A sliding spray boom runs on a 20 mm profile rail, 2,688 mm long, and this part holds that rail. From mid-length, eight 40 mm square posts carry it at 170, 555, 930 and 1,335 mm either way, centred under the rail, each with an M8 thread on top; the rail's M5 screws sit every 240 mm out to 1,200. On the side toward the wall, the drive bolts on with M6 at -70 and +60 mm, 19 and 39 mm below the top, and end switches with M4 at 1,285 mm either way, 15 and 35 mm below. Each end needs 11 mm beyond the rail for a buffer. Two runner blocks 90 mm apart press with 0.9 kN down and 0.5 kN up, at worst 1,250 mm out. Outdoors, 60 a year.

The part needs a flat top for the rail and a flat side for the drive, and a channel with its back up gives both. It is a 6063-T6 extrusion, 70 x 50 mm with 8 mm walls, sawn to 2,710 mm. The 50 mm leg reaches 11 mm below the lowest drive screw, and 8 mm is enough wall to tap M4 to M6 straight into it.

Strength decides little. With posts at most 405 mm apart the blocks bend it with at most 66 N m, which is about 7 MPa.

The post screws lie under the rail, so their eight holes are countersunk and the heads stay below its seat. All holes are drilled in a jig, and the beam is anodised against the weather.

CAD program (build123d, mm):

```python
"""Base beam, drawn upside down: the top of its back is on Z 0 and Z counts downward from there; X counts from mid-length, and the leg toward the wall is at -Y."""

from build123d import *

SIDES = (-1, 1)
UP = (0, 0, 1)
DOWN = (0, 0, -1)
RIGHT = (1, 0, 0)
BACK = (0, 1, 0)
FRONT = (0, -1, 0)
CLEARANCE = {3: 3.4, 4: 4.5, 5: 5.5, 6: 6.6, 8: 9, 10: 11, 12: 13.5, 16: 17.5, 20: 20.5, 22: 22.5}
BASE_TOP = 1100
BASE_HALF = 1355
BASE_SECTION = {"type": "channel", "w": 70, "h": 50, "wall": 8}
STAND_X = [s * x for s in SIDES for x in (170, 555, 930, 1335)]
RAIL_HOLES = range(-1200, 1201, 240)  # every fourth of the rail's holes
DRIVE_SPACERS = (-70, 60)
DRIVE_SCREWS = (1061, 1081)
END_SWITCH_X, END_SWITCH_Z = 1285, (1065, 1085)


def at(x=0, y=0, z=0, to=UP, along=None):
    """A place whose Z points `to` and whose X points `along`."""
    return Location(Plane((x, y, z), x_dir=along or (BACK if abs(to[0]) > 0.99 else RIGHT), z_dir=to))


def on(points, z=0, to=UP):
    """Places for a pattern of holes or screws on the plane at z."""
    return [at(x, y, z, to) for x, y in points]


CUT = Mode.SUBTRACT


def turned(profile, places=(Location(),), mode=Mode.ADD):
    """Revolves a closed (radius, z) profile about the Z of each place."""
    solid = Solid.revolve(Face(Wire.make_polygon([(r, 0, z) for r, z in profile])), 360, Axis.Z)
    add([place * solid for place in places], mode=mode)


def holes(diameter, places, depth):
    turned([(0, 0), (diameter / 2, 0), (diameter / 2, -depth), (0, -depth)], places, CUT)


def countersunk(size, places, depth):
    """For ISO 10642 heads."""
    mouth, bore = 1.12 * size + 0.05, CLEARANCE[size] / 2
    turned([(0, 0), (mouth, 0), (bore, bore - mouth), (bore, -depth), (0, -depth)], places, CUT)


def stock(section, length):
    """A sawn length along X about the origin; the section's w lies along Y and its h along Z."""
    kind, w, h, wall = section["type"], section.get("w"), section.get("h"), section.get("wall")
    with BuildSketch(Plane.YZ.offset(-length / 2)) as face:
        if kind == "box":
            RectangleRounded(w, h, section["r"])
            RectangleRounded(w - 2 * wall, h - 2 * wall, section["r"] - wall, mode=CUT)
        elif kind == "rect":
            Rectangle(w, h)
        elif kind == "channel":
            Rectangle(w, h, align=(Align.CENTER, Align.MIN))
            with Locations((0, wall)):
                Rectangle(w - 2 * wall, h, align=(Align.CENTER, Align.MIN), mode=CUT)
        elif kind == "angle":
            Polygon((0, 0), (w, 0), (w, wall), (wall, wall), (wall, h), (0, h), align=None)
        elif kind == "polygon":
            Polygon(*section["outline"], align=None)
            for hole in section["holes"]:
                Polygon(*hole, align=None, mode=CUT)
        else:
            Circle(section["d"] / 2)
            if wall:
                Circle(section["d"] / 2 - wall, mode=CUT)
    extrude(face.sketch, amount=length, dir=RIGHT)


with BuildPart() as piece:
    stock(BASE_SECTION, 2 * BASE_HALF)
    countersunk(8, on([(x, 0) for x in STAND_X], 0, DOWN), BASE_SECTION["wall"])
    holes(5, on([(x, 0) for x in RAIL_HOLES], 0, DOWN), BASE_SECTION["wall"])
    for size, xs, zs in ((6, DRIVE_SPACERS, DRIVE_SCREWS), (4, (-END_SWITCH_X, END_SWITCH_X), END_SWITCH_Z)):
        holes(size, [at(x, -BASE_SECTION["w"] / 2, BASE_TOP - z, FRONT) for x in xs for z in zs], BASE_SECTION["wall"])

result = piece.part
```
